- Four of these posts hold a quadcopter's canopy above its circuit boards: 1,200 a year.
- Heights are from the frame plate's top face.
- Below: an M3 screw comes up through the plate and reaches 6 mm above it. The plate's ear has a radius of 3.7 mm.
- Above: the canopy's foot, also of 3.7 mm radius, is held by an M3 thread reaching 5 mm down into the post.
- The board stack's screws end at 21 mm, and leads must pass over them under the canopy.
- At the rear post a circuit board's edge comes within 4 mm of the post's axis.
- One post is screwed into the canopy before the canopy goes on, so it must be possible to hold it against turning.
- Battery leads are tied to one post and may be tugged. Crashes push the canopy sideways.
- Every gram counts.

Length first: the stack ends at 21 mm, and 25 mm leaves 4 mm for leads under the canopy.

I take 6061 hexagon bar, 5.5 mm across flats. The flats come free with the bar and give a spanner its hold. Across the corners it is just over 6.3 mm, so it stays within the 7.4 mm ears and clears the board's edge by 0.8 mm. Round bar would need flats milled on it.

Each piece is sawn, then faced, drilled and tapped at both ends on the lathe. The M3 threads are 7 mm deep in 9 mm holes, so the 6 mm screw below and the 5 mm thread above both pull tight before they bottom. Between the drill points about 5.5 mm stays solid. Drilling right through would save little and make a long, thin hole.

Both ends are the same, so the post can't be fitted upside down. Chamfers take the corners off the hexagon, so its points don't dig into plate or canopy. It is anodised against damp.

The part in build123d (millimetres):

```python
"""Standoff."""

import math
from build123d import *

EDGE = 0.3  # lead-in chamfers
POST_AF, POST_H, POST_TAP_DEPTH, POST_DRILL_DEPTH = 5.5, 25, 7, 9


def outline(corners):
    """A polygon through corners (x, y, radius), each rounded by its radius."""
    area = sum(a[0] * b[1] - b[0] * a[1] for a, b in zip(corners, corners[1:] + corners[:1]))
    with BuildSketch() as sketch:
        Polygon(*[c[:2] for c in (corners if area > 0 else corners[::-1])], align=None)
        for x, y, radius in corners:
            if radius:
                fillet(sketch.vertices().sort_by_distance((x, y, 0))[0], radius)
    return sketch.sketch


def turned(points):
    """The half section through points (radius, z), ready to revolve about Z."""
    return Plane.XZ * outline([(*p, 0)[:3] for p in points])


def drilled(d, depth):
    """The last two points in the half section of a blind hole from z = 0 upward: its drill point."""
    return [(d / 2, depth), (0, depth + d / 2 / math.tan(math.radians(59)))]


hole = [(1.5 + EDGE, 0), (1.5, EDGE), (1.5, POST_TAP_DEPTH), (1.25, POST_TAP_DEPTH), *drilled(2.5, POST_DRILL_DEPTH)]
half = hole[::-1] + [(POST_AF / 2 - 0.1, 0), (POST_AF / 2 + 0.5, 0.6)]
with BuildPart() as post:
    with BuildSketch():
        RegularPolygon(POST_AF / 2, 6, major_radius=False)
    extrude(amount=POST_H)
    revolve(turned(half + [(r, POST_H - z) for r, z in half[::-1]]), Axis.Z, mode=Mode.INTERSECT)

result = post.part
```
